Please design the pin that keeps a chuck's pinion from being pushed out through the rim. There are two in each chuck, 6,000 a year.

The datum is the chuck's mounting face, which a back plate covers in use. The hole runs straight in from it: M8 thread to 15 deep, 6.8 core to 20, then 6 mm to 47.8, ending in a shallow drill point. The pinion crosses the hole at right angles, its axis 27.5 deep and 14 mm to one side. Its journal is 35.94 across, with a groove 6.2 wide and a floor diameter of 21.4, centred on the hole.

The pinion turns under load and pushes sideways on the pin with 1.4 kN. The pin must not work loose, must stay below the mounting face, and must come out with a hand tool for the yearly strip-down.

The pin clamps nothing, so it locks by being screwed hard onto the end of its own hole. At 47 mm long it seats there with its head 1 mm below the mounting face.

The head is simply the M8 thread, 12 long, with a 3 mm hexagon socket 4 deep. The shank is 5.8, which enters the 6 mm hole freely and clears the groove's floor by 0.4. This small step between head and shank is an easy upset, so the pin is cold headed in 23MnB4 with its socket, then thread rolled, hardened and blackened. At 6,000 a year that saves turning each one.

The shank spans 26 mm between the head and the far side of the pinion's seat, and the groove's wall bears on 22.5 mm of that. There 1.4 kN bends it at about 260 MPa, which the hardened steel carries. A 0.5 chamfer leads the end into the hole.

The part in CadQuery (millimetres):

```python
"""Retaining pin.

z = 0 is the head's socket end, 1 mm inside the chuck's mounting face; +z runs into the hole.
"""

import math

import cadquery as cq

CHAMFER = 1
BREAK = 0.5
PIN_THREAD, PIN_HEX, PIN_MOUTH = 8, 3, 4.4  # M8, for a 3 mm hexagon key
PIN_D, PIN_L, PIN_HEAD_L, PIN_HEX_DEPTH = 5.8, 47, 12, 4

head, shank = PIN_THREAD / 2, PIN_D / 2
pin = (
    cq.Workplane("XZ")
    .polyline([
        (0, PIN_MOUTH / 2), (PIN_MOUTH / 2, 0), (head - CHAMFER, 0), (head, CHAMFER), (head, PIN_HEAD_L - CHAMFER),
        (shank, PIN_HEAD_L), (shank, PIN_L - BREAK), (shank - BREAK, PIN_L), (0, PIN_L),
    ])
    .close()
    .revolve(360, (0, 0, 0), (0, 1, 0))
)
hexagon = cq.Workplane("XY").polygon(6, PIN_HEX / math.cos(math.pi / 6)).extrude(PIN_HEX_DEPTH)

result = pin.cut(hexagon)
```
